Please design the small gear on a toy aircraft's motor. It sits on a knurled steel shaft, 1 mm across, that stands 5 mm out of the motor's face. Take that face as datum.

It drives a PA6 gear with 67 teeth, module 0.3, 20° pressure angle and a profile shift of -0.3, whose axis is 11.7 mm away. That gear's teeth lie from 1.6 to 3.6 mm below the face and can float 0.2 mm either way. The motor's holder ends 0.8 mm below the face. A cover leaves a room 4.4 mm across, down to 5.7 mm.

The motor gives up to 1.2 mN·m and hovers at about 27,000 rpm. There is no lubrication after assembly. The yearly need is 300,000.

A centre distance of 11.7 mm at module 0.3 means 78 teeth in all, so this gear has 11. So few teeth are thin at the root. A profile shift of +0.3 thickens them, and matches the mating gear's -0.3, so the distance stays as given.

It is moulded in acetal, which runs dry against PA6 at the pitch line's 4.7 m/s (π × 3.3 mm × 27,000 rpm). The tooth force is small: 1.2 mN·m / 1.65 mm = 0.73 N.

The width is 3.5 mm against the gear's 2 mm. The teeth stay fully covered when the gear floats, and the bore gets a longer grip on the shaft.

The bore is 0.95 ±0.035 mm, so it grips the 1 mm knurl at either end of the band. That leaves 0.89 mm of plastic under the tooth roots. A 0.15 mm lead-in at one end starts it on the shaft. The tip diameter is 4.0 mm, inside the cover's 4.4.

The part in build123d (millimetres):

```python
"""Pinion. z = 0 is its lower end, 4.5 mm below the motor's face, and +z points to the motor."""

import math
from build123d import *

LEAD = 0.3  # lead-in unless bore() is given another; this gear's is 0.15
MODULE = 0.3
PINION_TEETH = 11
SHIFT = 0.3
BACKLASH = 0.1
MOTOR_SHAFT_D = 1
PINION_PRESS = 0.05
PINION_W = 3.5


def polar(r, angle, x=0):
    return x + r * math.cos(math.radians(angle)), r * math.sin(math.radians(angle))


def bore(d, mouth, floor, lead=LEAD):
    """The room of a straight hole with a lead-in at its mouth."""
    way = math.copysign(1, floor - mouth)
    with BuildPart() as part:
        with BuildSketch(Plane.XZ):
            Polygon((0, mouth), (d / 2 + lead, mouth), (d / 2, mouth + way * lead), (d / 2, floor), (0, floor), align=None)
        revolve()
    return part.part


def spur_outline(teeth, shift):
    """Teeth of 20 degrees, the first on +x; each flank is one arc through two points of its involute and one at the root, inside the base circle"""
    pressure, pitch = math.radians(20), MODULE * teeth / 2
    base, root, tip = pitch * math.cos(pressure), pitch - MODULE * (1.25 - shift), pitch + MODULE * (0.9 + shift)
    involute = lambda r: math.tan(a := math.acos(min(base / r, 1))) - a
    half = lambda r: math.degrees((math.pi / 2 + 2 * shift * math.tan(pressure) - BACKLASH / 2 / MODULE) / teeth + involute(pitch) - involute(r))
    radii = (root, (root + tip) / 2, tip)
    with BuildSketch() as outline:
        with BuildLine():
            for k in range(teeth):
                angle = 360 / teeth * k
                for side in (-1, 1):
                    ThreePointArc(*(polar(r, angle + side * half(r)) for r in radii))
                Line(polar(tip, angle - half(tip)), polar(tip, angle + half(tip)))
                Line(polar(root, angle + half(root)), polar(root, angle + 360 / teeth - half(root)))
        make_face()
    return outline.sketch


with BuildPart() as pinion:
    extrude(spur_outline(PINION_TEETH, SHIFT), amount=PINION_W)
    add(bore(MOTOR_SHAFT_D - PINION_PRESS, PINION_W, 0, 0.15), mode=Mode.SUBTRACT)

result = pinion.part
```
